Below each steering shaft hangs a welded crank that carries the wheel. We need the short upright at its top, by which the crank is joined to the shaft and can be taken off again.

Datum: the floor of a steel elbow's upward socket, 25.3 mm in bore and 12 mm deep, 304.5 mm above the ground. The 25 mm shaft ends 49.5 mm above the datum, and your part butts against it. A sleeve with a 25 mm bore bridges the joint. It has a 6 mm pin hole running fore and aft, 25.5 mm above the datum, and a hole for an M6 screw running across, 37.5 mm up. That screw also holds the motor's tray.

Steering brings 40 N m. The wheel adds up to 564 N upward and 340 N sideways at the ground. Eight a year.

I make it solid. The M6 screw needs thread, and a 3 mm tube wall would give it three turns. S355 welds to the elbow without fuss.

It is turned to 24.98 mm, so that it slides into the 25 mm sleeve with little play, and cut 49.5 mm long. The square top end carries the wheel's thrust straight into the shaft; the pin doesn't see it. Both ends have a 0.5 mm chamfer.

The pin hole takes the steering: 40 N m across 25 mm is 1.6 kN in each shear plane. The M6 hole goes right through at 37.5 mm and is the weakest section. The side push gives 340 N x 342 mm = 116 N m there, on about 900 mm³, or 129 MPa even if the sleeve helps nothing. The two holes cross at right angles, 12 mm apart. It is blackened together with the crank after welding.

The part in build123d (millimetres):

```python
"""Riser."""

from build123d import *

X = Vector(1, 0, 0)
Y = Vector(0, 1, 0)
STANDING = (Align.CENTER, Align.CENTER, Align.MIN)
LEAD_IN = 0.5
PIPE = 25
SHAFT_D = 24.98
SHAFT_FOOT = 354
PIN_D = 6
TRAY_Z = 270
ELBOW_BEND = 17
ELBOW_BAND = 35
CRANK_Z = TRAY_Z + ELBOW_BAND / 2
STAY_SCREWS = 12
SLEEVE_PINS = 24  # above and below the butt: they carry the steering torque


def drill(at, way, d, depth):
    """A hole from a point along a direction."""
    with Locations(Plane(at, z_dir=way)):
        Cylinder(d / 2, depth, align=STANDING, mode=Mode.SUBTRACT)


def round_bar(length):
    with BuildPart() as part:
        Cylinder(SHAFT_D / 2, length, align=STANDING)
        chamfer(part.edges().filter_by(GeomType.CIRCLE), LEAD_IN)
    return part.part


RISER_L = SHAFT_FOOT - CRANK_Z - ELBOW_BEND

with BuildPart() as part:
    add(round_bar(RISER_L))
    drill((-PIPE / 2, 0, RISER_L - STAY_SCREWS), X, 6, PIPE)
    drill((0, -PIPE / 2, RISER_L - SLEEVE_PINS), Y, PIN_D, PIPE)

result = part.part
```
